The end fitting of an electric ram, which swings the sampling arm of an underwater vehicle. It joins the ram's rod to a cross pin on the arm.

The rod's end face is the datum. The rod has an M10 thread there, 15 mm deep, in a neck of 17 mm diameter. The pin's axis crosses the rod's axis 11 mm beyond the face. On the pin runs a bronze bush, 16 mm outside and 12 mm long, which your piece must hold. Spacers on the pin leave 25 mm between them.

The ram pulls or pushes with up to 1.9 kN at a stall. Its lead screw also twists the rod with up to 1.5 N m, either way, and only your piece keeps the rod from turning. The arm turns about 50° on the pin. The fitting must go on after the ram's seals, and come off again when they are renewed. It works in fresh water with silt, unpainted. Two a year.

A push or pull of 1.9 kN must pass from a pin into a thread, in a space 25 mm wide. A short piece of 24 mm round bar fits, with 0.5 mm on each side.

It is turned from 316, which needs no coating in fresh water. The M10 stud is turned in one with the head, 12 mm long, so the fitting unscrews when the seals are due. Until then, medium-strength threadlocker holds it against the lead screw's twist. A relief of 7.7 mm diameter at its root lets the shoulder seat on the rod's face. This is the smallest section: 1900 N / 46.6 mm² = 41 MPa. The twist of 1.5 N m adds 17 MPa of shear, which makes 50 MPa together, against a yield of about 205 MPa.

The cross hole is reamed to 16 mm for the pressed bush, 11 mm from the shoulder. It leaves about 99 mm² in the two sides, or 19 MPa in direct pull. The head runs on to 25 mm, so 6 mm of metal closes the eye beyond the bush.

CAD program (build123d, mm):

```python
"""Rod eye. z runs along the ram from the pin at its tail: the rod's end face lies at z = 384, and the stud points toward -z."""

import math
from functools import cache
from build123d import *

RAM_L = 395
ROD_END_Z = 384
ROD_EYE_D, ROD_EYE_END, ROD_STUD_D, ROD_STUD_L, ROD_STUD_RELIEF = 24, 14, 10, 12, (7.7, 3)


def facing(origin, z_dir, x_dir=None):
    return Location(Plane(origin, x_dir=x_dir, z_dir=z_dir))


def polar(radius, angle):
    return radius * math.cos(math.radians(angle)), radius * math.sin(math.radians(angle))


def radial(radius, z, angles):
    """Seats on a cylinder that face outward, with their x along its axis."""
    return [facing((*polar(radius, angle), z), (*polar(1, angle), 0), (0, 0, 1)) for angle in angles]


def outline(*corners, plane=Plane.XY):
    """A polygon of (x, y) corners; a third number chamfers that corner, or rounds it if negative."""
    points = [corner[:2] for corner in corners]
    if sum(a[0] * b[1] - b[0] * a[1] for a, b in zip(points, points[1:] + points[:1])) < 0:
        points.reverse()
    with BuildSketch(plane) as sketch:
        Polygon(*points, align=None)
        for x, y, edge in (corner for corner in corners if len(corner) > 2):
            vertex = sketch.vertices().sort_by_distance((x, y, 0))[0]
            if edge > 0:
                chamfer(vertex, edge)
            else:
                fillet(vertex, -edge)
    return sketch.sketch


def section(*corners):
    """Half the section of a round piece, from (diameter, z) corners."""
    return outline(*[(d / 2, *rest) for d, *rest in corners], plane=Plane.XZ)


@cache
def turned(*corners):
    with BuildPart() as part:
        revolve(section(*corners), Axis.Z)
    return part.part


def drill(d, depth, above=2):
    """A hole down from each of the current locations."""
    add(turned((0, above), (d, above), (d, -depth), (0, -depth)), mode=Mode.SUBTRACT)


HORN_BUSH_D = 16


def rod_eye_blank():
    (root, width), tip, end = ROD_STUD_RELIEF, ROD_END_Z - ROD_STUD_L, RAM_L + ROD_EYE_END
    return turned((0, tip), (ROD_STUD_D, tip, 1), (ROD_STUD_D, ROD_END_Z - width), (root, ROD_END_Z - width), (root, ROD_END_Z), (ROD_EYE_D, ROD_END_Z, 1), (ROD_EYE_D, end, 2), (0, end))


@cache
def make_rod_eye():
    with BuildPart() as part:
        add(rod_eye_blank())
        with Locations(*radial(ROD_EYE_D / 2, RAM_L, [0])):
            drill(HORN_BUSH_D, ROD_EYE_D + 2)
    return part.part


result = make_rod_eye()
```
